- Lines the passage of a carbon cross tube through a flying-boat drone's hull, and keeps water out of the hull there.
- Datum: hull mid-plane and tube axis.
- Tube: 30 mm outside, slid in from one side.
- Hull openings: 34.2 mm, one in each side, with a fairing of 34.3 mm bore outside each.
- A flat frame stands 17.1 mm behind the axis and is fixed to this part. It has two 17 mm holes for the cables, at the tube's height and 23 mm either side of the mid-plane.
- A rubber washer, 34 x 29.7 mm, seals against each end face, at 137 mm either side of the mid-plane.
- Cable bundles leave the tube toward the stern through 13 mm holes, 23 mm either side of the mid-plane. Compound is poured round them.
- Load: 134 N at each end in a hard landing.
- Salt water, -10 to 45 °C. Carbon corrodes metals that touch it.
- 40 a year.

Because the tube is carbon and the place is wet, metal is out. Phenolic laminate tube doesn't corrode, and it takes glue to hull and frame. Stock tube comes in whole millimetres, so a 34 x 30 mm one is sawn to length, honed to a 30.2 mm bore and drilled.

The outside is 34 mm, which leaves a 0.1 mm glue line in the hull's openings. The bore is 30.2 mm, so the 30 mm tube slides through 274 mm without binding. That leaves a 1.9 mm wall, wide enough at the ends for the washer to seat on. 134 N on, say, 10 mm of the bore's end is 134 / (30 × 10) = 0.45 MPa, which is nothing for laminate.

Sawing to 137 mm each side of the middle puts both end faces where the washers need them. Two 13 mm holes pass through the aft wall only, in line with the tube's, so that the poured compound fills both and also stops the tube from turning.

CAD program (CadQuery, mm):

```python
"""Hull sleeve."""

import cadquery as cq

SIDES = 1, -1
SLEEVE_D, SLEEVE_BORE, SLEEVE_END, LOOM_X, LOOM_D = 34, 30.2, 137, 23, 13

sleeve = (
    cq.Workplane("YZ")
    .workplane(offset=-SLEEVE_END)
    .circle(SLEEVE_D / 2)
    .circle(SLEEVE_BORE / 2)
    .extrude(2 * SLEEVE_END)
)
looms = (
    cq.Workplane("XZ")
    .pushPoints([(side * LOOM_X, 0) for side in SIDES])
    .circle(LOOM_D / 2)
    .extrude(-20)
)

result = sleeve.cut(looms)
```
